- Seals six reagent reservoirs against air at up to 1 bar, and lets the air in, to one at a time.
- Each reservoir's mouth has a raised plastic bead, 8.5 mm inside and 9.8 mm outside. They stand in 2 × 3 at 13 mm pitch about the middle.
- The part is glued under a flat metal plate, 31 × 44 mm, with an air port of M3 over each mouth's middle.
- Springs press the plate down with 51 N in all, or 43 to 60 N when heights are off.
- It is opened and shut by hand at every loading, and reagents may wet it.
- Yearly number: 300.

The force is given, so the rubber must be soft enough to close on the beads with it. Each bead gets 51 / 6 = 8.5 N. Air at 1 bar takes back 5.7 N over the 8.5 mm mouth; the rest, on a ring of about 19 mm², is 0.15 MPa, more than the air's 0.1, and so still seals. At 43 N, six mouths at once hold 0.95 bar, and one alone holds more. Silicone of 20 Shore A yields to that and recovers after each loading.

I make it 4 mm thick. The beads then sink in by about 0.5 mm, an eighth, which evens out small differences between them. Larger errors are left to the springs.

It covers the plate's full 31 × 44 mm, with 3 mm corner radii, and leaves about 4 mm of rubber outside the outer beads. Six holes of 3 mm pass the air, well inside the beads. A flat shape at this number needs no mould, so it is laser-cut from sheet.

The part in build123d (millimetres):

```python
"""Gasket."""

from build123d import *

CARTRIDGE_SIZE = (32, 45)
CHANNEL_PITCH = 13
CHANNELS = [(i * CHANNEL_PITCH / 2, j * CHANNEL_PITCH) for i in (-1, 1) for j in (-1, 0, 1)]
GASKET_T = 4
CUT = Mode.SUBTRACT


def cut_circles(points, d):
    with Locations(*points):
        Circle(d / 2, mode=CUT)


with BuildPart() as gasket:
    with BuildSketch():
        RectangleRounded(CARTRIDGE_SIZE[0] - 1, CARTRIDGE_SIZE[1] - 1, 3)
        cut_circles(CHANNELS, 3)
    extrude(amount=GASKET_T)

result = gasket.part
```
